A small sailing boat's ballast keel hangs from a steel plate that passes up through the hull. This part is the starboard half of the trunk that holds the plate.

Datum: the plate's centre plane and mid-length, at the inner face of the hull bottom.

- The plate is 8 mm thick and 160 mm long fore and aft. It enters from below and must draw out again. Half its slot lies in this part.
- The port half meets this one on the centre plane.
- Hull bottom at height 0, deck underside at 418 mm.
- A bulkhead stands 120 mm aft and a deck beam starts 120 mm forward.
- Four M10 keel bolts run athwartships, 60 mm forward and 50 mm aft, at heights 164 and 334 mm.
- With the boat on its side, the keel applies 175 N m and 300 N sideways.
- Salt water stands in the slot to 115 mm.
- Two a year.

The part must bond to a plywood hull and spread the keel's side load, so I rout it from 18 mm marine plywood and seal it. It fills the 240 mm between bulkhead and beam, and the full 418 mm from bottom to deck.

The recess is 4.75 mm deep, which gives the plate 0.75 mm of play a side before varnish, and leaves 13.25 mm of wood behind it. Lengthwise the play is 1.5 mm at each end.

That much play would let the keel knock. Both mouths therefore flare by 1.5 mm over 20 mm: they lead the plate in, and leave room to cast filler round it. The plate is waxed first, so that the filler grips only the wood and the keel still draws out. The load then enters at the two mouths, about 400 mm apart. The lower one takes some 735 N over 160 x 20 mm, about 0.23 MPa, which is little for plywood.

The bolt holes are 10.5 mm and stay above the standing water.

The model, in build123d:

```python
"""Trunk cheek. x runs to starboard and y forward, from the middle of the plate (here the spar). z runs up from the underside of the keel: the brief's height 0 is z = 696."""

from functools import cache
from build123d import *

DECK, DECK_T = 1120, 6
SHEER = DECK - DECK_T
KEEL_LINE, BOTTOM_T = 690, 6
BILGE = KEEL_LINE + BOTTOM_T
SPAR_W = 160
SPAR_T = 8
TRUNK_L, CHEEK_T, TRUNK_PLAY = 240, 18, 0.75  # a side; coated and routed 0.2 narrow, the slot still clears a plate of 8.3 by 0.7
TRUNK_FLARE, TRUNK_MOUTH = 1.5, 20  # both mouths of the slot flare: they lead the spar in, and take its bedding
SLOT_HALF_W, SLOT_HALF_L = SPAR_T / 2 + TRUNK_PLAY, SPAR_W / 2 + 2 * TRUNK_PLAY
KEEL_PITCH, KEEL_BOLT_LEAD = 110, 5  # the bolts stand ahead of the spar's middle, so that the keel bolts in nose forward only
KEEL_BOLTS = [(KEEL_BOLT_LEAD + hand * KEEL_PITCH / 2, z) for z in (860, 1030) for hand in (-1, 1)]  # above the waterline, which lies at 811
STARBOARD = (1, 0, 0)
CUT = Mode.SUBTRACT


def block(x0, x1, y0, y1, z0, z1, mode=Mode.ADD):
    add(Solid.make_box(x1 - x0, y1 - y0, z1 - z0, Plane((x0, y0, z0))), mode=mode)


def drill(d, starts, way, depth):
    add([Solid.make_cylinder(d / 2, depth, Plane(start, z_dir=way)) for start in starts], mode=CUT)


def outline(points, plane=Plane.XY):
    with BuildSketch(plane) as sketch:
        Polygon(*points, align=None)
    return sketch.sketch


TRUNK_MOUTHS = [Pos(0, 0, BILGE), Location((0, 0, SHEER), (0, 180, 0))]


def trunk_mouth():
    wide = SLOT_HALF_W + TRUNK_FLARE
    return outline([(-wide, 0), (wide, 0), (SLOT_HALF_W, TRUNK_MOUTH), (-SLOT_HALF_W, TRUNK_MOUTH)], Plane.XZ)


@cache
def make_trunk_cheek():
    with BuildPart() as cheek:
        block(0, CHEEK_T, -TRUNK_L / 2, TRUNK_L / 2, BILGE, SHEER)
        block(0, SLOT_HALF_W, -SLOT_HALF_L, SLOT_HALF_L, BILGE, SHEER, CUT)
        for mouth in TRUNK_MOUTHS:
            extrude(mouth * trunk_mouth(), SLOT_HALF_L, both=True, mode=CUT)
        drill(10.5, [(0, y, z) for y, z in KEEL_BOLTS], STARBOARD, CHEEK_T)
    return cheek.part


result = make_trunk_cheek()
```
